The mapping camera looks down through the drone's belly. This hatch closes its bay, carries the window and comes off for bigger payloads.

Datum: the centre of the opening, on the belly's lowest line; forward is toward the nose.
- Opening: 180.8 x 202.8 mm (across x along), corners about 25 mm. The belly curves up about 40 mm at the long sides.
- Ledge: 1.4 mm under the outer surface, leaving 162 x 184 mm clear.
- Fixing: two M3 threads on the centreline, 95 mm ahead and 95 mm behind.
- Camera axis: 10 mm forward. The lens is 54 mm across and ends about 26 mm above the skin.
- Window: a bought glass disc, 70 x 3 mm, to be bonded in from inside.

At 90 km/h the air can pull on it with about 14 N. Rain that gets into the bay must leave. Yearly number: 120.

The hatch has to match the belly's double curve and carry a flat seat for glass, so it is sintered in PA12 as one piece, then filled and painted. Its skin is 1.2 mm, which leaves 0.2 mm over the ledge. The outline is 179.2 x 201.2 mm, for a gap of 0.8 mm all round.

The window's seat is a 75 mm round boss. A 71 mm recess takes the disc, and a 60 mm hole below it leaves a 5 mm wide shoulder under the glass. The glass therefore rests on the nylon, and the glue only seals and holds it down. The hole is 6 mm larger than the lens.

Two M3 screws are ample for 14 N, and they keep removal quick. Each has a 6.2 mm flat for its head, because the skin is curved. A plain skin, though, is too weak to stay shut, as nothing holds its long sides. With 7 N spread over each half, 98 mm from centreline to edge and 1700 MPa for PA12, a plain 1.2 mm skin bends out by 7 x 98³ / (8 x 1700 x 29) = 17 mm, and still by about 3 mm beside the window's stiff boss. So two ribs run across its inside, 60 mm ahead of the centre and 60 mm behind, each 2 mm thick, 8 mm high and 156 mm long, with a notch 4 mm wide and 2 mm high on the centreline for water. They clear the ledge by 3 mm at each end. Counting 40 mm of skin with each rib, they raise the 29 mm⁴ to 690 mm⁴, and the sides bend out by 7 x 98³ / (8 x 1700 x 690) = 0.7 mm. A 4 mm drain sits 79 mm ahead of the centre, off the centreline, where the bay is lowest. Alone it would not empty the whole bay: the window's boss dams the water behind it, up to 2 mm deep. So a second 4 mm drain sits just behind the boss, on the centreline, 31 mm behind the centre.

CAD program (CadQuery, mm):

```python
"""Payload hatch, in the aircraft's coordinates: x to the left, y aft, z up. The brief's datum lies at x 0, y 55, z 197."""

import math
import cadquery as cq

SEAM = 0.4  # half of the gap round a hatch
BODY_ROWS = [  # y, half width, bottom, top, widest line, fullness above, fullness below
    (-644, 5, 296, 306, 301, 2, 2), (-642, 15, 287, 316, 301, 2, 2), (-635, 29, 275, 331, 302, 2, 2),
    (-617, 49, 258, 354, 305, 2, 2), (-580, 70, 239, 382, 311, 2.1, 2.1), (-520, 90, 222, 415, 320, 2.1, 2.2),
    (-440, 106, 208, 442, 330, 2.2, 2.3), (-340, 116, 199, 462, 341, 2.3, 2.4), (-200, 120, 194, 474, 348, 2.5, 2.6),
    (-60, 118, 195, 473, 351, 2.7, 2.6), (80, 113, 198, 459, 352, 2.8, 2.6), (240, 99, 210, 435, 348, 3, 2.6),
    (400, 82, 231, 417, 338, 2.7, 2.4), (560, 68, 252, 399, 330, 2.4, 2.2), (720, 59, 270, 391, 332, 2.3, 2.2),
    (880, 54, 285, 389, 339, 2.5, 2.3), (1064, 50, 304, 389, 347, 3, 2.8)]
WALL = 1.2
NOSE_Y = BODY_ROWS[0][0]
BAY_Y = 45
BAY_MID = 55
BAY_SIZE = (180, 202)
BAY_SCREW = 95
DRAIN_D = 4
BAY_DRAINS = [(12, -24), (0, 86)]  # at the lowest place, and behind the window's boss, which dams the water
BAY_RIBS_Y, BAY_RIB, RIB_NOTCH = (-5, 115), (156, 2, 8), (4, 2)  # ribs that keep the long sides shut: length, thickness, height; width and height of their notch for water
WINDOW_D, WINDOW_Z, WINDOW_T = 70, 200, 3
CLEAR = {2: 2.4, 2.2: 2.5, 2.9: 3.3, 3: 3.4, 4: 4.5, 5: 5.5, 6: 6.6}


def steps(first, last, count):
    return [first + (last - first) * k / count for k in range(count + 1)]


def between(rows, at):
    """The row at that station, on a fair curve through the given rows."""
    def slope(j, i):
        spans = [(rows[m + 1][0] - rows[m][0], rows[m + 1][i] - rows[m][i]) for m in (j - 1, j) if 0 <= m < len(rows) - 1]
        if spans[0][1] * spans[-1][1] <= 0:
            return 0
        return sum(rise / run ** 2 for run, rise in spans) / sum(1 / run for run, _ in spans)

    k = min(max(sum(r[0] <= at for r in rows) - 1, 0), len(rows) - 2)
    a, b = rows[k], rows[k + 1]
    h = b[0] - a[0]
    t = (at - a[0]) / h
    return [(1 + 2 * t) * (1 - t) ** 2 * a[i] + t * t * (3 - 2 * t) * b[i] + h * t * (1 - t) * ((1 - t) * slope(k, i) - t * slope(k + 1, i)) for i in range(1, len(a))]


def post(d, x, y, z0, z1):
    return cq.Workplane("XY", origin=(x, y, z0)).circle(d / 2).extrude(z1 - z0)


def block(width, length, y, z0, z1):
    return cq.Workplane("XY", origin=(0, y, z0)).rect(width, length).extrude(z1 - z0)


def hull_point(rows, y, angle):
    half, bottom, top, mid, above, below = between(rows, y)
    c, s = math.cos(math.radians(angle)), math.sin(math.radians(angle))
    high, n = (top - mid, above) if s > 0 else (mid - bottom, below)
    r = (abs(c) ** n + abs(s) ** n) ** (-1 / n)
    return cq.Vector(half * r * c, y, mid + high * r * s)


def hull_normal(rows, y, angle):
    along = hull_point(rows, y + 0.1, angle) - hull_point(rows, y - 0.1, angle)
    return along.cross(hull_point(rows, y, angle + 0.1) - hull_point(rows, y, angle - 0.1)).normalized()


def hull_inside(rows, y, angle, inset):
    n = hull_normal(rows, y, angle)
    return hull_point(rows, y, angle) - cq.Vector(n.x, 0, n.z) * (inset / (1 - n.y ** 2))


def hull_section(rows, y, inset=0):
    """The outline across y, so deep under the outer face."""
    edges = []
    for start in (0, 180):
        points = [hull_inside(rows, y, a, inset) for a in steps(start, start + 180, 12)]
        rise = (points[6].z - points[0].z) * math.pi / 12
        tangents = [cq.Vector(0, 0, rise), cq.Vector(0, 0, -rise)]
        edges.append(cq.Edge.makeSpline(points, tangents=tangents, parameters=list(range(13)), scale=False))
    return cq.Wire.assembleEdges(edges)


def body(y0, y1, inset=0):
    """A length of the fuselage; its sections crowd toward the nose."""
    roots = steps(math.sqrt(y0 - NOSE_Y), math.sqrt(y1 - NOSE_Y), min(round((y1 - y0) / 18) + 1, 22))
    sections = [hull_section(BODY_ROWS, NOSE_Y + r * r, inset) for r in roots]
    return cq.Workplane(obj=cq.Solid.makeLoft(sections))


front, back = BAY_MID - BAY_SIZE[1] / 2, BAY_MID + BAY_SIZE[1] / 2
(rib_l, rib_t, rib_h), (notch_w, notch_h) = BAY_RIB, RIB_NOTCH

# the room inside the fuselage, less the window's boss and the ribs
over_ribs = body(front - 10, back + 10, WALL + rib_h)
inside = body(front - 10, back + 10, WALL).cut(post(WINDOW_D + 5, 0, BAY_Y, 180, WINDOW_Z + WINDOW_T + 2))
for y in BAY_RIBS_Y:
    notch = block(notch_w, 2 * rib_t, y, 170, between(BODY_ROWS, y)[1] + WALL + notch_h)
    inside = inside.cut(block(rib_l, rib_t, y, 180, 280).cut(over_ribs).cut(notch))

bay_prism = (
    block(BAY_SIZE[0] - 2 * SEAM, BAY_SIZE[1] - 2 * SEAM, BAY_MID, 180, 280)
    .edges("|Z").fillet(25 - SEAM)
)
hatch = body(front - 5, back + 5).cut(inside).intersect(bay_prism)

# window
hatch = hatch.cut(post(WINDOW_D + 1, 0, BAY_Y, WINDOW_Z + 2, 220)).cut(post(WINDOW_D - 10, 0, BAY_Y, 180, 220))

# drains
for x, y in BAY_DRAINS:
    hatch = hatch.cut(post(DRAIN_D, x, y, 180, 210))

# screw seats
for y in (BAY_MID - BAY_SCREW, BAY_MID + BAY_SCREW):
    seat = between(BODY_ROWS, y)[1] + 0.2
    hatch = hatch.cut(post(6.2, 0, y, seat - 5, seat)).cut(post(CLEAR[3], 0, y, seat - 5, seat + 5))

result = hatch
```
